- Presses the lower run of a rubber track onto the ground, between the track's end wheels.
- Datum: the roller's axis, 20 mm above the belt's inner face.
- The belt's two rows of guide lugs leave a 47 mm gap for the roller.
- A fixed tie rod's surface passes 21.5 mm from the axis.
- Bearings: two 608 (8 x 22 x 7 mm), outer faces 23 mm from the roller's middle. Between them the axle is 12 mm thick.
- One roller may have to carry 380 N on a stone.
- About 200 rpm, in mud and without grease.
- There are two in each of four drive units, so eight a year.

Height and belt fix a 40 mm roller, which passes the tie rod with 1.5 mm to spare. At 46 mm wide it has 0.5 mm to the lugs on each side, and 1 mm chamfers keep its edges from cutting them.

I turn it from acetal rod. It won't rust, and it carries its load through 9 mm of wall round the bearings, so it needs no metal core. At this size lightening holes would save little, so the body stays plain and mud finds no pockets.

The bearings press into 21.9 mm seats, 7 mm deep. The 0.1 mm of interference allows for the plastic growing more than steel when warm. Between the seats an 18 mm bore leaves shoulders 2 mm high for the outer rings and 3 mm of air round the axle.

The part in build123d (millimetres):

```python
"""Road roller."""

from build123d import *

EDGE_BREAK = 0.5
WHEEL_W = 46
SMALL_BEARING = (8, 22, 7, 12.5)
DRUM_FIT = 0.1
ROLLER_D = 40
ROLLER_BORE = 18


def stepped(*runs, inside=False, edge=EDGE_BREAK):
    """The (r, z) outline of turned steps, each (diameter, from, to), with a lead-in chamfer at both ends."""
    line = [(d / 2, z) for d, *ends in runs for z in ends]
    (r0, z0), (r1, z1), lean = line[0], line[-1], edge if inside else -edge
    return [(r0 + lean, z0), (r0, z0 + edge), *line[1:-1], (r1, z1 - edge), (r1 + lean, z1)]


def half_section(outside, inside=None):
    """The face that is revolved about Z."""
    inside = inside or [(0, outside[0][1]), (0, outside[-1][1])]
    with BuildSketch(Plane.XZ) as section:
        Polygon(*outside, *inside[::-1], align=None)
    return section.sketch


def bearing_seats(bearing, bore):
    seat, shoulder = bearing[1] - DRUM_FIT, WHEEL_W / 2 - bearing[2]
    return stepped((seat, -WHEEL_W / 2, -shoulder), (bore, -shoulder, shoulder), (seat, shoulder, WHEEL_W / 2), inside=True)


ROLLER_OUTSIDE, ROLLER_INSIDE = stepped((ROLLER_D, -WHEEL_W / 2, WHEEL_W / 2), edge=1), bearing_seats(SMALL_BEARING, ROLLER_BORE)

with BuildPart() as roller:
    revolve(half_section(ROLLER_OUTSIDE, ROLLER_INSIDE), Axis.Z)

result = roller.part
```
